Hold a solenoid valve beside the hollow rod that carries a drone's spray head.

- The aluminium rod hangs down and is round and tapered: 24 mm across at its top face, the datum, and 30 mm at 140 mm below. Your piece can be slid on from the top before the rod is fitted. The rod may not be drilled, as it shelters a motor.
- The valve's axis is parallel to the rod's, 46 mm away. Its upper shoulder, 21 mm across, lies 74 mm below the datum.
- Above the shoulder stands an M14 stub, 11 mm long. A hose nut, 22 mm across its ribs, screws onto it.
- From 3 mm below the shoulder, the valve's coil fills the space toward the rod.
- The valve weighs 75 g and shakes with the rotor above.
- Pesticide mist and rotor wash all day.
- 10,000 a year.

The rod's taper keeps the bracket from slipping down. I put a ring round it, 14 mm high with a 3 mm wall, whose bore follows the same taper. It is slid down from the top and glued 60 to 74 mm below the datum, with 0.04 mm of play for the adhesive. The taper alone doesn't locate it: the rod widens by only 6 mm in 140 mm, so with that play the ring would slide 0.9 mm too low before it wedged, and a round rod doesn't set its angle. A jig must hold height and angle until the adhesive has set. A bore 0.1 mm tighter would stop the ring 1.4 mm too high, so the mould's core is sized on the first mouldings. The rod needs no hole for it.

From the ring's lower edge a 3 mm plate, 24 mm wide, reaches out past the valve. The stub passes up through a 14.3 mm hole, and the hose nut clamps the plate against the valve's shoulder, so the valve needs no screws of its own.

The coil fills the space below, so the stiffening rib stands on top of the plate. It is 2.4 mm thick at the plate and ends 33 mm from the rod's axis, 2 mm short of the nut. It braces the plate against the shaking of 75 g on a 46 mm arm.

All of it draws in one direction, so it is a simple injection moulding in PA6-GF30. The rib stands some 8 mm high, and with parallel flanks it would drag in the mould. So they lean 1° a side, which thins the rib to 2.1 mm at its highest point.

CAD program (build123d, mm):

```python
"""Valve bracket. z = 0 is the rod's top face and Z runs down, so a larger z is lower; X runs from the rod's axis to the valve's."""

import math
from build123d import *

ROD_L = 140
ROD_D = (24, 30)
VALVE_X = 46
VALVE_Z = 74
CUT = Mode.SUBTRACT
OUT = (1, 0, 0)
RIGHT = (0, -1, 0)


def tan(degrees):
    return math.tan(math.radians(degrees))


def oblong(x0, x1, y0, y1, r=0):
    return [(x0, y0, r), (x1, y0, r), (x1, y1, r), (x0, y1, r)]


def outline(points, inset=0.0):
    """The wire through corners (x, y) or (x, y, radius), drawn in by inset."""
    spots = [Vector(p[0], p[1]) for p in points]
    hand = math.copysign(1, sum(a.cross(b).Z for a, b in zip(spots, spots[1:] + spots[:1])))
    bends = []
    for k, p in enumerate(spots):
        a, b = (p - spots[k - 1]).normalized(), (spots[(k + 1) % len(spots)] - p).normalized()
        p = p + Vector(0, 0, hand).cross(a + b) * (inset / (1 + a.dot(b)))
        r = points[k][2] if len(points[k]) > 2 else 0
        r = r and max(r - inset * math.copysign(1, hand * a.cross(b).Z), 0.3)
        half = math.acos(a.dot(b)) / 2
        bends.append((p - a * r * math.tan(half), r and p + (b - a).normalized() * (r / math.cos(half) - r), p + b * r * math.tan(half), r))
    edges = []
    for before, (start, middle, end, r) in zip(bends[-1:] + bends, bends):
        if (start - before[2]).length > 1e-5:
            edges.append(Edge.make_line(before[2], start))
        if r:
            edges.append(Edge.make_three_point_arc(start, middle, end))
    return Wire(edges)


def prism(points, z0, z1, draft=0.0, on=Plane.XY, inset=0.0):
    """An outline at z0, extruded to z1; it narrows on the way by the draft angle."""
    first = on.offset(z0) * outline(points, inset)
    if not draft:
        return Solid.extrude(Face(first), on.z_dir * (z1 - z0))
    return Solid.make_loft([first, on.offset(z1) * outline(points, inset + abs(z1 - z0) * tan(draft))], ruled=True)


def lathed(profile, on=Plane.XY):
    """A profile of (r, z) corners, revolved about the plane's normal."""
    return on * Solid.revolve(Plane.XZ * Face(outline(profile)), 360, Axis.Z)


def peg(x, y, d, z0, z1, draft=0.0, on=Plane.XY):
    """A round of diameter d at z0, which narrows toward z1."""
    return on * Pos(x, y) * lathed([(0, z0), (d / 2, z0), (d / 2 - abs(z1 - z0) * tan(draft), z1), (0, z1)])


def pad(points, z0, z1, draft=0.0, on=Plane.XY, inset=0.0, mode=Mode.ADD):
    add(prism(points, z0, z1, draft, on, inset), mode=mode)


def turn(profile, on=Plane.XY, mode=Mode.ADD):
    add(lathed(profile, on), mode=mode)


def bosses(spots, d, z0, z1, draft=0.0, on=Plane.XY, mode=Mode.ADD):
    add([peg(x, y, d, z0, z1, draft, on) for x, y in spots], mode=mode)


def holes(spots, d, z0, z1, draft=0.0, on=Plane.XY):
    bosses(spots, d, z0, z1, draft, on, CUT)


ACROSS = Plane((0, 0, 0), x_dir=OUT, z_dir=RIGHT)  # draws in (x, z); its heights run toward -y


def rod_d(z):
    return ROD_D[0] + (ROD_D[1] - ROD_D[0]) * z / ROD_L


z0, z1 = VALVE_Z - 14, VALVE_Z
with BuildPart() as part:
    pad(oblong(0, VALVE_X + 12, -12, 12, 10), z1, z1 - 3, 2)
    bosses([(0, 0)], rod_d(z1) + 6, z1, z0, 1.2)
    rib = [(13, z1 - 1), (33, z1 - 1), (33, z1 - 3.5), (13, z0 + 1)]
    add(prism(rib, -2, 2, on=ACROSS) & prism(oblong(12, 34, -1.25, 1.25), z1, z0, 1))  # its flanks have 1 degree of draft
    turn([(0, z0), (rod_d(z0) / 2 + 0.02, z0), (rod_d(z1) / 2 + 0.02, z1), (0, z1)], mode=CUT)
    holes([(VALVE_X, 0)], 14.3, z1 - 4, z1 + 1)

result = part.part
```
